Guard the chain between a conveyor's gearbox and its pulley shaft. 400 a year. It must come off without touching the gearbox or the chain's setting, and it carries nothing.

Datum: the pulley shaft's axis at the rail's outer face; x runs along the rail, away from the drive end. A 5 mm plate covers the rail. The gearbox's axis is at x = 109.5 mm, and the chain reaches 27 mm around both axes. A steel arm carries the gearbox: its outer face is 47 mm out, with M5 threads at x = 52 mm, 16 mm above and below the axis. The gearbox's 62 mm neck starts on that face, and widens to a 96 mm body 61 mm out. The arm's leg closes the space at x = 150 to 155 mm, from 48 mm below to 38 mm above the axis. Arm and gearbox shift up to 6 mm together.

Leave a 25 mm opening over the shaft for a bought plug, which needs a panel of at most 3.2 mm. Free room in use: 59 mm above the axis, 65 mm below, 77 mm past the shaft, where the conveyor ends. The case may pass that end when it is taken off. Indoors, dry.

Since the gearbox must stay put, the case has to leave sideways, past the drive end. Its end at x = 155 mm is therefore open, and a 64 mm slot in the face runs from there to the gearbox's axis, so the case slides past the 62 mm neck. The arm's leg closes the open end.

It is moulded in PA6-GF30 with 3 mm walls. Sides drafted 1.5° and an open back let it leave the mould without slides.

The outline has a 45 mm radius round the shaft and drops to 55 mm below the axis further along, which makes room for the leg. The rim stops 0.5 mm short of the plate, so it doesn't rub when the arm shifts.

The face rests on the arm, 47 mm out, held by two M5 screws. A raised ring, 40 mm across, surrounds the plug's opening, and its panel is 3 mm thick.

The model, in CadQuery:

```python
"""Chain case. Only a guard: its end is open, so that it draws off past the gearbox's neck."""

import cadquery as cq

CLEAR = {3: 3.4, 4: 4.5, 5: 5.5, 6: 6.6, 8: 9}  # clearance holes
PLATE_T = 5
CASE_R, CASE_END, CASE_LOW, CASE_STEP, CASE_FACE, CASE_PAD = 45, 155, 55, 30, 50, 52
CASE_WALL, CASE_DRAFT = 3, 1.5
CASE_RIM, GEAR_Z = PLATE_T + 0.5, CASE_FACE - CASE_WALL  # the case and the gearbox both sit on the bracket's arm
RING_D, PLUG_HOLE = 40, 25
CASE_SCREWS = [(52, -16), (52, 16)]
CHAIN_PITCH = 9.525
LINKS = 38
TEETH = 15
GEAR_X = (LINKS - TEETH) / 2 * CHAIN_PITCH
FLANGE_D = 62


def case_outline(end, inset=0):
    r, low, shift = CASE_R - inset, CASE_LOW - inset, inset / 4
    return (
        cq.Sketch()
        .arc((0, r), (-r, 0), (0, -r))
        .segment((CASE_STEP / 3 + shift, -r))
        .segment((CASE_STEP + shift, -low))
        .segment((end, -low))
        .segment((end, r))
        .close()
        .assemble()
        .vertices(cq.selectors.BoxSelector((1, -CASE_LOW - 1, -1), (2 * CASE_STEP, 0, 1)))
        .fillet(15)
    )


def case_room():
    """It runs out through the open end."""
    room = (
        cq.Workplane("XY", origin=(0, 0, CASE_RIM))
        .placeSketch(case_outline(CASE_END + 20, CASE_WALL))
        .extrude(GEAR_Z - CASE_RIM, taper=CASE_DRAFT)
        .faces(">Z")
        .edges("not >X")
        .fillet(1.5)
    )
    # leaves the plug a 3 mm panel
    recess = cq.Solid.makeCone(
        RING_D / 2 - CASE_WALL,
        RING_D / 2 - CASE_WALL - 0.5,
        CASE_PAD - CASE_FACE,
        pnt=cq.Vector(0, 0, GEAR_Z),
    )
    return room.union(cq.Workplane(obj=recess))


def case_body():
    case = (
        cq.Workplane("XY", origin=(0, 0, CASE_RIM))
        .placeSketch(case_outline(CASE_END))
        .extrude(CASE_FACE - CASE_RIM, taper=CASE_DRAFT)
        .faces(">Z")
        .edges("not >X")
        .fillet(1.5 + CASE_WALL)
    )
    pad = (
        cq.Workplane("XY", origin=(0, 0, CASE_FACE))
        .circle(RING_D / 2)
        .extrude(CASE_PAD - CASE_FACE, taper=10)
    )
    return case.union(pad)


openings = (
    cq.Workplane("XY")
    .circle(PLUG_HOLE / 2)
    .pushPoints(CASE_SCREWS)
    .circle(CLEAR[5] / 2)
    .pushPoints([(CASE_END, 0)])
    .slot2D(2 * (CASE_END - GEAR_X) + FLANGE_D + 2, FLANGE_D + 2)
    .extrude(CASE_PAD)
)

result = case_body().cut(case_room()).cut(openings)
```
